A holding brake's coil is wound on this part and then potted into an iron magnet body. The body has a ring-shaped pocket, 18.4 mm inside diameter, 25.6 mm outside and 18 mm deep. Take the pocket's floor and axis as datum.

The armature closes over the open end, so nothing may stand above the pocket. Both coil leads leave through a 3.4 mm hole in the floor, at 11 mm radius. The coil has 4730 turns of 0.075 mm enamelled wire, runs at 90 V DC and gives off 6 W; every bit of winding room counts. The bobbin must stay round under the wire's tension and insulate the coil from the iron. 20,000 are needed yearly.

Winding room decides this bobbin, so its walls are as thin as will still fill and stay stiff: flanges of 0.8 mm and a core of 0.7 to 0.85 mm. Injection-moulded PA6 with 30% glass gives that stiffness and withstands the coil's heat. Two slides form the winding space.

It is 25.4 mm outside and 18.6 mm in the bore at its tighter end, so it drops into the pocket with 0.1 mm all round. Its length of 17.6 mm keeps it 0.4 mm below the pole face. About 2.5 × 16 mm remains for wire.

The flanges lean slightly on their inner sides, which frees the slides, and meet the core in a 0.4 mm radius. The bore has 0.5° of draft. A notch 3.4 mm wide in the floor-side flange lets both leads drop straight into the body's hole. A flat, 0.3 mm deep on the rim, keeps the gate's mark clear of the pocket wall.

The part in build123d (millimetres):

```python
"""Brake bobbin. The pocket's floor is z = 0, and its open end lies toward -z."""

import math
from build123d import *

PLATE = 5
LONG_DRAFT = 0.5
GATE_SINK = 0.3
POCKET_IN = 18.4
POCKET_OUT = 25.6
BOBBIN_WALL, BOBBIN_LONG, BOBBIN_PLAY, BOBBIN_CORNER = 0.8, 17.6, 0.1, 0.4
BRAKE_WIRE_HOLE = 3.4


def tan(degrees):
    return math.tan(math.radians(degrees))


def outline(points, plane=Plane.XY):
    """A polygon through (x, y[, corner radius])."""
    with BuildSketch() as flat:
        Polygon(*[p[:2] for p in points], align=None)
        for p in points:
            if len(p) > 2:
                fillet(flat.vertices().sort_by_distance((p[0], p[1], 0))[0], p[2])
    return plane * flat.sketch


def half_section(points):
    return outline([(p[0], -p[1], *p[2:]) for p in points], Plane.XZ)


BOBBIN_BORE, BOBBIN_D = POCKET_IN + 2 * BOBBIN_PLAY, POCKET_OUT - 2 * BOBBIN_PLAY
BOBBIN_CORE = BOBBIN_BORE + 2 * BOBBIN_WALL + 0.1

bore, core, rim, lean = BOBBIN_BORE / 2, BOBBIN_CORE / 2, BOBBIN_D / 2, 0.1
with BuildPart() as bobbin:
    revolve(half_section([(bore + BOBBIN_LONG * tan(LONG_DRAFT), 0), (rim, 0), (rim, BOBBIN_WALL), (core, BOBBIN_WALL + lean, BOBBIN_CORNER), (core, BOBBIN_LONG - BOBBIN_WALL - lean, BOBBIN_CORNER),
                          (rim, BOBBIN_LONG - BOBBIN_WALL), (rim, BOBBIN_LONG), (bore, BOBBIN_LONG)]), Axis.Z)
    with Locations((0, core + 0.2, 0)):  # for the coil's leads
        Box(BRAKE_WIRE_HOLE, PLATE, 2 * BOBBIN_WALL, align=(Align.CENTER, Align.MIN, Align.MAX), mode=Mode.SUBTRACT)
    with Locations((rim - GATE_SINK, 0, -BOBBIN_LONG)):
        Box(PLATE, BOBBIN_D, BOBBIN_LONG, align=(Align.MIN, Align.CENTER, Align.MIN), mode=Mode.SUBTRACT)

result = bobbin.part
```
